- Job: joins the chassis of a tray-carrying robot to its body frame, and cools the motor driver. 150 a year.
- Datum: the robot's axis, x across, y rearward.
- Below: four posts with M8 threads at (±105, ±62). The driver hangs from M4 screws at (±70, ±41).
- Above: tube feet along y at x ±80, with M6 screws at y ±26 and ±62, and 5.2 mm locating holes at y ±10 and ±80.
- Standoffs with M4 studs 8 long at (±115, ±85).
- Three cable grommets for 32 mm holes at (±48, 76) and (0, −76).
- A cover's neck, 311.2 inside at its narrowest, surrounds it. It is held to it by radial M3 screws at 45° to both axes.
- Load: 30 kg of trays, and a 50 N side push 595 above.
- Indoors; drips possible.

Feet, driver, standoffs and cover all need threads in this plate, so thread depth sets the thickness. I use 9.53 mm aluminium 5052-H32, cut by laser and then drilled, reamed and tapped. M6 gets about one and a half diameters, and the 8 mm studs fit inside the plate. The radial M3 holes in the rim keep 3.3 mm of metal above and below; in a 4.76 plate they would keep 0.9. The same thick aluminium spreads the driver's heat.

The disc is 310.4 across, which leaves at least 0.4 all round inside the cover's neck. The rim threads are 9 deep.

The side push gives 50 × 0.595 = 30 N m, or 186 N up and down at feet 160 apart. The posts stand only 25 further out, so the bending arm is short. Eight reamed 5 mm holes take dowels that place the feet, and the M6 screws only clamp.

The part in build123d (millimetres):

```python
"""Waist plate."""

import math
from build123d import *

DOWN = (Align.CENTER, Align.CENTER, Align.MAX)
CUT = Mode.SUBTRACT
SIDES = (-1, 1)


def four(x, y):
    return [(a * x, b * y) for b in SIDES for a in SIDES]


def sin(angle):
    return math.sin(math.radians(angle))


def cos(angle):
    return math.cos(math.radians(angle))


def polar(radius, azimuth):
    """A place in plan; azimuth 0 is the front (-y), 90 is +x."""
    return radius * sin(azimuth), -radius * cos(azimuth)


def facing(azimuth, radius, z, rise=0):
    """The plane on a round wall whose normal points outward and up by rise."""
    return Plane((*polar(radius, azimuth), z), (cos(azimuth), sin(azimuth), 0), (*polar(cos(rise), azimuth), sin(rise)))


THICK_PLATE = 9.53
PITCH = {3: 0.5, 4: 0.7, 5: 0.8, 6: 1, 8: 1.25}
CLEAR = {3: 3.4, 4: 4.5, 5: 5.5, 6: 6.6, 8: 9}
DOWEL_D = 5
COLUMN_X, COLUMN_Y = 105, 62
COLUMNS = four(COLUMN_X, COLUMN_Y)
WAIST_R = 155.2
CABLE_HOLE = 32
WAIST_HOLES = [(-48, 76), (48, 76), (0, -76)]
RIM_TAP, RIM_DRILL = 9, 12
DRIVER_HOLES = four(70, 41)
SKIRT_SCREW_AZIMUTHS = (-135, -45, 45, 135)
FLOOR_SCREWS = four(115, 85)
TUBE_X = 80
LEG_SCREW_Y = (26, 62)
LEG_DOWEL_Y = (10, 80)
LEG_DOWELS = [p for y in LEG_DOWEL_Y for p in four(TUBE_X, y)]
WAIST_TAPS = {6: [p for y in LEG_SCREW_Y for p in four(TUBE_X, y)], 4: FLOOR_SCREWS + DRIVER_HOLES}


def circles(points, diameter):
    with Locations(*points):
        Circle(diameter / 2, mode=CUT)


def tapped(table):
    for thread, points in table.items():
        circles(points, thread)


def bores(plane, points, diameter, depth, above=0):
    """Holes that go down into the part from a plane."""
    with Locations(*(plane.location * Pos(x, y, above) for x, y in points)):
        Cylinder(diameter / 2, depth + above, align=DOWN, mode=CUT)


with BuildPart() as part:
    with BuildSketch():
        Circle(WAIST_R)
        circles(WAIST_HOLES, CABLE_HOLE)
        circles(COLUMNS, CLEAR[8])
        circles(LEG_DOWELS, DOWEL_D)
        tapped(WAIST_TAPS)
    extrude(amount=THICK_PLATE)
    for azimuth in SKIRT_SCREW_AZIMUTHS:
        rim = facing(azimuth, WAIST_R, THICK_PLATE / 2)
        bores(rim, [(0, 0)], 3, RIM_TAP, 1)
        bores(rim, [(0, 0)], 3 - PITCH[3], RIM_DRILL)

result = part.part
```
